- Covers the spout of an automatic air vent: one turn open in service, screwed down by finger to shut it.
- Datum: spout axis at the top face of the vent's lid, z up.
- Spout: M8 × 0.75 male from z = 1 to 8, then a 5.5 mm tip with a 3 mm bore, ending at z = 15.6.
- Seal: a rubber disc, 7.3 × 1.5 mm, pressed into the cap. It stands 0.6 mm above the tip in service and is squeezed 0.25 mm when shut.
- Air must reach the outside whenever the cap is open.
- Must not touch the lid when shut. Top no higher than z = 25.
- Warm, damp air; up to 3 bar under the seal.
- 100,000 a year. Our moulds have no unscrewing cores.

Fingers turn it, so the lower 10.7 mm carries 60 fine ribs on 11.4 mm. The cap is 18.2 mm tall and stands 1.3 mm above the lid in service. Shutting takes 0.85 mm, a little over one turn, and leaves 0.45 mm.

The seal is gripped under a 1.8 mm roof, where the bore narrows to about 7.05 mm. Below it the 7.25 mm bore leaves a ring-shaped gap round the 5.5 mm tip. A side slot, 2 mm wide and reaching 6.5 mm down from the top, opens into that gap, so air leaves under the seal.

Black PA6 is tough enough for a small thread that is turned by hand. Ribs and slot run along the mould's pull, so it needs no slides. The thread is tapped after moulding; it runs to 10.2 mm, about 3.5 pitches past the spout's when shut, to give the tap's lead room.

CAD program (FreeCAD, mm):

```python
"""Vent cap, from the middle of its lower end, which stands at the brief's z = 1.3 in service."""

import math

import FreeCAD as App
import Part
from FreeCAD import Vector

SPOUT_D = 8
CAP_D, CAP_TOP_D, CAP_H, CAP_GRIP, CAP_RIBS = 11.4, 10.3, 18.2, 10.7, 60
CAP_SLOT_W, CAP_SLOT_H, CAP_SLOT_ANGLE = 2, 6.5, -30
CAP_MOUTH = 1
CAP_THREAD = 10.2
CAP_BORE = 7.25
CAP_ROOF = 1.8

ORIGIN, AXIS = Vector(0, 0, 0), Vector(0, 0, 1)


def outline(*points):
    """A face through the points; a point's third number rounds its corner."""
    corners = [Vector(p[0], 0, p[1]) for p in points]
    edges, start = [], corners[0]
    for k in range(1, len(points)):
        corner = corners[k]
        if len(points[k]) == 3:
            radius = points[k][2]
            back = (corners[k - 1] - corner).normalize()
            ahead = (corners[(k + 1) % len(corners)] - corner).normalize()
            half = back.getAngle(ahead) / 2
            enter = corner + back * (radius / math.tan(half))
            leave = corner + ahead * (radius / math.tan(half))
            middle = corner + (back + ahead).normalize() * (radius / math.sin(half) - radius)
            edges.append(Part.LineSegment(start, enter).toShape())
            edges.append(Part.Arc(enter, middle, leave).toShape())
            start = leave
        else:
            edges.append(Part.LineSegment(start, corner).toShape())
            start = corner
    edges.append(Part.LineSegment(start, corners[0]).toShape())
    return Part.Face(Part.Wire(edges))


def ribs(tip, z):
    points = []
    for k in range(2 * CAP_RIBS):
        radius, angle = tip - 0.3 * (k % 2), math.radians(180 * k / CAP_RIBS)
        points.append(Vector(radius * math.cos(angle), radius * math.sin(angle), z))
    return Part.makePolygon(points + [points[0]])


def slot_profile(grow, z):
    """The slot's rounded rectangle at height z, grown by the same amount all round."""
    x, y = 4.2 / 2 - 0.5, CAP_SLOT_W / 2 - 0.5
    centres = [(x, y), (-x, y), (-x, -y), (x, -y)]
    arcs = [
        Part.makeCircle(0.5 + grow, Vector(cx, cy, z), AXIS, 90 * k, 90 * k + 90)
        for k, (cx, cy) in enumerate(centres)
    ]
    edges = []
    for k, arc in enumerate(arcs):
        following = arcs[(k + 1) % 4]
        edges.append(arc)
        edges.append(Part.makeLine(
            arc.valueAt(arc.LastParameter), following.valueAt(following.FirstParameter)
        ))
    return Part.Wire(edges)


def air_slot():
    grow = CAP_SLOT_H * math.tan(math.radians(0.6))
    slot = Part.makeLoft(
        [slot_profile(0, CAP_H - CAP_SLOT_H), slot_profile(grow, CAP_H)], True, True
    )
    slot.translate(Vector(CAP_TOP_D / 2, 0, 0))
    slot.rotate(ORIGIN, AXIS, CAP_SLOT_ANGLE)
    return slot


r, roof = CAP_TOP_D / 2, CAP_H - CAP_ROOF

grip = Part.makeLoft([ribs(CAP_D / 2, 0), ribs(CAP_D / 2 - 0.15, CAP_GRIP)], True, True)
top = outline(
    (0, CAP_GRIP), (r, CAP_GRIP), (r - 0.1, CAP_H - 1, 0.5), (r - 1.1, CAP_H, 0.5), (0, CAP_H)
).revolve(ORIGIN, AXIS, 360)
bore = outline(
    (0, 0), (SPOUT_D / 2 + 0.25, 0), (SPOUT_D / 2 + 0.2, CAP_MOUTH - 0.2), (SPOUT_D / 2, CAP_MOUTH), (SPOUT_D / 2, CAP_THREAD),
    (CAP_BORE / 2, CAP_THREAD), (CAP_BORE / 2 - 0.1, roof, 0.4), (0, roof)
).revolve(ORIGIN, AXIS, 360)

cap = grip.fuse(top).cut(bore).cut(air_slot()).removeSplitter()

result = cap
Part.show(result)
```
